A toy drone holds its height with a pressure sensor on its control board. Its own rotors stir the air inside the body: their wash is worth about 60 Pa, while 1 m of height is only 12 Pa. Design a cover that calms gusts at the sensor but lets the slow change of air pressure through.

The sensor is 2 × 2.5 mm and 0.95 mm high, with its port on top. The board round it is flat and free of parts for at least 2 mm on every side. The cover must stay on through 1 m falls and add next to no mass. It is fitted by hand on the electronics bench. 100,000 a year.

Gusts must be slowed and not shut out, so the material is open-cell foam. Closed-cell foam would seal the port and the toy would lose its height reading.

A small block cut from sheet is enough: 5 × 5 mm and 3 mm thick, with 1 mm corners. Pressed down over the sensor, it leaves a border of 1.25 to 1.5 mm all round, which is glued to the board. Some 2 mm of foam lies over the port.

It needs no recess, because the foam gives way over the 0.95 mm sensor. The block is square, so the operator can place it any way round. Foam smooths quick changes only; a steady pressure shift from the rotors remains, and has to be checked in flight.

The part in CadQuery (millimetres):

```python
"""Barometer foam."""

import cadquery as cq

FOAM = (5, 5, 3)
FOAM_R = 1

result = (
    cq.Workplane("XY")
    .box(*FOAM, centered=(True, True, False))
    .edges("|Z")
    .fillet(FOAM_R)
)
```
